In a prosthetic hand this block fixes the thumb's drive to its swinging cradle, and all sizes count from the thumb's flexion axis. A bronze gear sector 3.98 mm thick is held in it against 1.3 N m, by a tail that reaches 14.5 mm back at 3.1 to 6.2 mm below the axis and 8.7 mm below it from 10.5 mm forward, with a 1.65 mm cross hole 7.2 mm back and 5.6 mm below; round the sector swings a steel bracket, up to 8.2 mm wide with its worm and sweeping a 15.4 mm radius, which needs a stop at both ends of its 90°; when it is closed, two 3 mm screw heads under the thumb, 7.6 mm apart, stand 2.5 mm behind the axis at 5.2 mm below it. A cover 15 mm wide turns with the bracket, and when open its lower edge passes 3 mm from the axis and rises to the rear at 30°. The cradle's flat face crosses the axis level 22.3 mm back, leans 10°, and takes two M2 screws 6.6 mm apart at 3.6 mm below the axis; two thin motor leads must get past to a 1.8 mm hole in that face, 4.6 mm left of the middle as seen toward the thumb's tip and 1.7 mm above the axis, and 500 blocks are made a year.

The block has to grip a thin sector firmly and still let a worm swing past it. It is milled from 7075-T6, 14 mm wide, and anodised.

A slot 4 mm wide takes the sector's tail with 0.02 mm of play. Its floor ends in a step that follows the tail, so the torque goes into floor, step and an M1.6 cross screw, which also draws the slot's sides together. The screw's head is sunk in a 3.2 mm seat.

Above the slot a pocket 11.6 mm wide reaches 17.2 mm back, which clears the bracket's 15.4 mm sweep. Its floor, 3 mm below the axis, stops the open thumb. The upright nose, 2.55 mm behind the axis, stops the closed one. Both stops come with the milling and need no added piece.

The foot is cut at 10° to lie flat on the cradle, with two blind M2 threads square to it. A groove 1.7 mm wide along one side keeps the leads out of the worm's way.

CAD program (build123d, mm):

```python
"""Thumb block."""

import math
from build123d import *

OPEN = 20
THUMB_X = 37
THUMB_OUT = 19
THUMB_OPEN = 10
NOSE_D = 5.5
NOSE_PITCH = 0.5
WHEEL_W = 4
BLOCK_HALF = 7
BLOCK_TOP = 3
BLOCK_CROWN = -9
BLOCK_ROUND = 5
NOSE_X = -2.55  # the closed thumb stops here, on its two screw heads
BLOCK_NOSE = [(-12.6, BLOCK_TOP), (NOSE_X, -2.7), (NOSE_X, -5.2), (-7.5, BLOCK_CROWN)]
POCKET_X, POCKET_HALF, POCKET_FLOOR = -17.2, 5.8, -3  # room for the worm; an open digit's bracket stops on the floor
SEAT_X, HEEL_X, HEEL_Z, CROSS_SCREW, CROSS_SEAT = -10.5, -14.5, -6.2, (-7.2, -5.6), 3.8
GROOVE_Y, GROOVE_W, GROOVE_FLOOR = 4.6, 1.7, 0.6  # for the motor leads
LUG_X = -33
THUMB_LEAN = OPEN - THUMB_OPEN
BAR_FACE = -3
FOOT_SCREWS = [(44.5, -3.3), (44.5, 3.3)]
PITCH = {1.6: 0.35, 2: 0.4, 3: 0.5, NOSE_D: NOSE_PITCH}
LOW = (Align.CENTER, Align.CENTER, Align.MIN)
SIDE = Plane.XZ


def polar(r, angle):
    return r * math.cos(math.radians(angle)), r * math.sin(math.radians(angle))


def tan(angle):
    return math.tan(math.radians(angle))


def across(x):
    return Plane.YZ.offset(x)


def boss(d, start, end, mode=Mode.ADD):
    """A round feature from one point to another."""
    way = Vector(end) - Vector(start)
    with Locations(Plane(start, z_dir=way)):
        Cylinder(d / 2, way.length, align=LOW, mode=mode)


def bore(d, start, end):
    boss(d, start, end, Mode.SUBTRACT)


def tapped(d, at, way, depth):
    """A blind thread, with its core drilled two pitches deeper."""
    bore(d, at, Vector(at) + Vector(way) * depth)
    bore(d - PITCH[d], at, Vector(at) + Vector(way) * (depth + 2 * PITCH[d]))


def pad(xs, ys, zs, mode=Mode.ADD):
    """A square feature between two values on each axis."""
    with Locations((sum(xs) / 2, sum(ys) / 2, sum(zs) / 2)):
        Box(abs(xs[1] - xs[0]), abs(ys[1] - ys[0]), abs(zs[1] - zs[0]), mode=mode)


def outline(plane, corners):
    """A sketch through corners (u, v), or (u, v, radius) where they are rounded."""
    points = [c[:2] for c in corners]
    turn = sum(a[0] * b[1] - a[1] * b[0] for a, b in zip(points, points[1:] + points[:1]))
    with BuildSketch() as sketch:
        Polygon(*(points if turn > 0 else points[::-1]), align=None)
        for u, v, radius in (c for c in corners if len(c) == 3):
            fillet(sketch.vertices().sort_by_distance((u, v, 0))[0], radius)
    return plane * sketch.sketch.face()


def rounded(plane, us, vs, radius):
    return outline(plane, [(us[0], vs[0], radius), (us[1], vs[0], radius), (us[1], vs[1], radius), (us[0], vs[1], radius)])


def block_body(rear):
    """All but the foot's threads: crown, nose, worm pocket, wheel seat and lead groove. rear gives the foot's two corners."""
    with BuildPart() as block:
        section = [(-BLOCK_HALF, BLOCK_TOP), (-BLOCK_HALF, BLOCK_CROWN, BLOCK_ROUND), (BLOCK_HALF, BLOCK_CROWN, BLOCK_ROUND), (BLOCK_HALF, BLOCK_TOP)]
        extrude(outline(across(0), section), -LUG_X, dir=(-1, 0, 0))
        extrude(outline(SIDE, BLOCK_NOSE + rear), BLOCK_HALF, both=True, mode=Mode.INTERSECT)
        extrude(rounded(Plane.XY.offset(POCKET_FLOOR), (POCKET_X, 5), (-POCKET_HALF, POCKET_HALF), 1.3), 10, mode=Mode.SUBTRACT)
        extrude(rounded(Plane.XY.offset(HEEL_Z), (HEEL_X - 1.5, 5), (-WHEEL_W / 2, WHEEL_W / 2), 1.3), 10, mode=Mode.SUBTRACT)
        pad((SEAT_X, 0), (-WHEEL_W / 2, WHEEL_W / 2), (BLOCK_CROWN, 0), Mode.SUBTRACT)
        pad((LUG_X, POCKET_X + 2), (GROOVE_Y - GROOVE_W / 2, GROOVE_Y + GROOVE_W / 2), (GROOVE_FLOOR, BLOCK_TOP), Mode.SUBTRACT)
        x, z = CROSS_SCREW
        bore(1.6, (x, 0, z), (x, -BLOCK_HALF, z))
        bore(1.7, (x, 0, z), (x, BLOCK_HALF, z))
        bore(3.2, (x, CROSS_SEAT, z), (x, BLOCK_HALF, z))
    return block.part


def thumb_foot(z):
    """x of the thumb block's slanted foot at that height."""
    return (BAR_FACE - THUMB_OUT) / math.cos(math.radians(THUMB_LEAN)) + z * tan(THUMB_LEAN)


THUMB_SEAT = Plane((THUMB_X, THUMB_OUT, 0), (0, 1, 0), (-1, 0, 0)).location * Rot(0, -THUMB_LEAN, 0)
FOOT_HOLES = [(THUMB_SEAT.inverse() * Pos(x, BAR_FACE, z)).position for x, z in FOOT_SCREWS]
FOOT_WAY, FOOT_THREAD = (polar(1, THUMB_LEAN)[0], 0, -polar(1, THUMB_LEAN)[1]), 3.7

with BuildPart() as block:
    add(block_body([(thumb_foot(z), z) for z in (BLOCK_CROWN, BLOCK_TOP)]))
    for at in FOOT_HOLES:
        tapped(2, at, FOOT_WAY, FOOT_THREAD)

result = block.part
```
